- A lid is needed over the electronics at the back of a robot joint. It comes off for service and is seen by customers.
- It sits in a soft rubber-like rim. Datum: the rim's seating face, z = 0, up is outward.
- Rim recess above the seat: 68.2 mm across, widening to 68.4 mm, 1.6 mm deep.
- Rim hole below the seat: 63.6 mm, narrowing to 63.4 mm at z = −1.5. There the lip ends and the space opens to 65.6 mm.
- Load: a hand leaning on it, and wiping.
- Milk splashes and steam, IP54, 0 to 45 °C.
- Quantity: 3,000 a year.

At 3,000 a year a visible, splash-proof lid that must snap in without screws suits injection moulding. ABS is tough enough for the snap and takes a clean white surface.

The disc is 68 mm across and 1.6 mm thick, so its edge ends level with the rim. It is crowned by 0.6 mm: water runs off, and a flat disc would show every sink mark and warp.

A 3 mm skirt goes through the rim's hole. At 63.9 mm it is 0.15 to 0.25 mm larger in radius than the hole, so the soft lip is squeezed all round and seals. Below the lip, a 0.45 mm bead starts at z = −1.53 and hooks under it. The skirt's end tapers to find the hole. The bead is an undercut all round, so two slides form it. The rim gives way when the lid is pressed in or prised out, and the stiff skirt need not bend much.

CAD program (FreeCAD, mm):

```python
"""Large cap."""

import math
import FreeCAD as App
import Part
from FreeCAD import Vector

CAP_WALL = 1.6
CAP_CROWN = 0.6
BEAD = 0.45
cap_r = 34

skirt = cap_r - 2.05


def crown(r, z):
    """Arc from the axis, where it is level, down by CAP_CROWN to radius r at height z."""
    radius = (r**2 + CAP_CROWN**2) / (2 * CAP_CROWN)
    half = math.asin(r / radius) / 2
    top = z + CAP_CROWN
    middle = Vector(radius * math.sin(half), 0, top - radius * (1 - math.cos(half)))
    return Part.Arc(Vector(0, 0, top), middle, Vector(r, 0, z)).toShape()


outline = Part.makePolygon([Vector(x, 0, z) for x, z in (
    (cap_r - 0.3, CAP_WALL), (cap_r - 0.05, CAP_WALL - 0.3), (cap_r, 0), (skirt, 0), (skirt, -1.53),
    (skirt + BEAD, -1.53), (skirt + BEAD, -1.8), (skirt - 0.2, -3), (skirt - 1.1, -3), (skirt - 1.2, 0))])
axis_line = Part.LineSegment(Vector(0, 0, CAP_CROWN), Vector(0, 0, CAP_WALL + CAP_CROWN)).toShape()
profile = Part.Wire([crown(cap_r - 0.3, CAP_WALL)] + outline.Edges + [crown(skirt - 1.2, 0), axis_line])

result = Part.Face(profile).revolve(Vector(0, 0, 0), Vector(0, 0, 1), 360)
Part.show(result)
```
